The front ring of a round inspection camera holds its window and is the first thing to touch rock. Five a year. Datum: the shoulder on the camera body, 48 mm across; forward is positive.

- Body thread M46 × 1 from 2 to 8 mm; the body ends at 8 mm.
- On that end lie a rubber gasket, 1 mm thick, to be squeezed to 0.8 mm, and a glass disc, 44 mm across and 2 mm thick.
- Infrared LEDs shine out on a ring that reaches 17.4 mm from the axis; don't shade them.
- A mounting plate lies close behind the shoulder on one side, so nothing may reach behind it. A lamp beside the camera limits the radius to 30 mm.
- Must keep out dripping water, and come off by hand to clean the glass.

The gasket's squeeze should not depend on how hard someone turns the ring. So the bezel screws down until it stops on the body's shoulder, and its glass seat lies 10.8 mm in front of that: 8 mm of body, 0.8 mm of squeezed gasket and 2 mm of glass.

It is turned from 6061 bar and anodised against wear and damp. Glass seat and thread are cut from the back in one chucking, so the ring presses evenly on the glass. A groove between the two gives the threading tool its run-out.

The opening is 36 mm, just outside the LEDs' ring at 34.8 mm, which leaves the widest lip over the glass. That lip is 3.2 mm thick and stands proud of the window, so flat rock meets metal first. The outer edge is rounded to 2.5 mm.

At 50 mm outside, the wall over the thread is 2 mm and the ring offers fingers a straight grip, 11.5 mm long, behind the rounded edge.

CAD program (CadQuery, mm):

```python
"""Camera bezel. z points forward from the back of the camera body; the shoulder, the brief's datum, lies at z = 42."""

import cadquery as cq

squeezed = 0.8                              # what is left of a rubber gasket's thickness
body_l = 50
thread_d = 46
thread_from = 42
bezel_r, bezel_top, glass_d, glass_t, gasket_t = 25, 56, 44, 2, 1

glass_z = body_l + squeezed * gasket_t
bezel_inside = [(18, bezel_top - 0.5), (18, glass_z + glass_t), (glass_d / 2 + 0.5, glass_z + glass_t), (glass_d / 2 + 0.5, body_l + 1.5),
                (thread_d / 2 + 0.2, body_l + 1.5), (thread_d / 2 + 0.2, body_l - 0.5), (thread_d / 2, body_l - 0.5), (thread_d / 2, thread_from)]

result = (
    cq.Workplane("XZ")
    .moveTo(bezel_r, thread_from)
    .lineTo(bezel_r, bezel_top - 2.5)
    .tangentArcPoint((bezel_r - 2.5, bezel_top), relative=False)
    .lineTo(18.5, bezel_top)
    .polyline(bezel_inside, includeCurrent=True)
    .close()
    .revolve(360, (0, 0, 0), (0, 1, 0))
)
```
